We need a strut that props the rear of a tricycle's seat frame on the backbone tube below it, 50,000 a year at one per tricycle.

Take the datum midway between the axes of the two seat legs.

- Legs: 19 mm steel tubes, level, fore and aft, 31 mm to each side of the datum. They are lowered in from above.
- Backbone: 42 mm steel tube on the centre line, falling 28° to the rear. At the strut's front face its top is 75.6 mm below the datum.
- Load: up to 640 N downwards, shared by the legs, when a 500 N rider leans back. The legs' front ends are fixed to the backbone and hold them fore and aft.
- All three tubes are mild steel and are coated together with this part. Wet use outdoors is normal.

The load is a plain push from two legs down to one tube, so a flat plate set across the frame is enough. It is stamped from 3 mm S235, which welds to the neighbouring tubes and is powder coated with them.

The top edge has two round cradles, 5.5 mm deep. They are open upwards, so the legs drop in and locate themselves for welding. The plate is 86 mm wide at the top and tapers to 46 mm at the foot, following the load inwards.

The foot has a 21 mm radius saddle, 12 mm deep, that straddles the backbone. The backbone falls 1.6 mm across the plate's thickness, and the weld fills that wedge. Just above the saddle the plate is about 53 mm wide, so 640 N gives 640/(53 × 3) = 4 MPa. The corners are rounded 1.5 mm.

The part in CadQuery (millimetres):

```python
"""Seat strut."""

import math
import cadquery as cq

REAR_R = 101.5
WHEELBASE = 480
BACKBONE_D = 42
BACKBONE_SLOPES = (37, 28)
SUPPORT_D, SUPPORT_X, SUPPORT_Z = 19, 31, 261
STRUT_Y = 370
STRUT_T = 3


def cos(degrees):
    return math.cos(math.radians(degrees))


def tan(degrees):
    return math.tan(math.radians(degrees))


slope, r = BACKBONE_SLOPES[1], BACKBONE_D / 2
seat = REAR_R + (WHEELBASE - STRUT_Y + STRUT_T) * tan(slope) + r / cos(slope) - SUPPORT_Z
side = [(SUPPORT_X + 12, -4), (SUPPORT_X + 12, -16), (r + 2, seat - 12)]

legs = (
    cq.Workplane("XY")
    .pushPoints([(-SUPPORT_X, 0), (SUPPORT_X, 0)])
    .circle(SUPPORT_D / 2)
    .extrude(STRUT_T)
)
backbone = cq.Workplane("XY").center(0, seat - r).circle(r).extrude(STRUT_T)

strut = (
    cq.Workplane("XY")
    .polyline(side + [(-x, y) for x, y in reversed(side)])
    .close()
    .extrude(STRUT_T)
    .cut(legs)
    .cut(backbone)
    .edges("|Z")
    .fillet(1.5)
)

result = strut
```
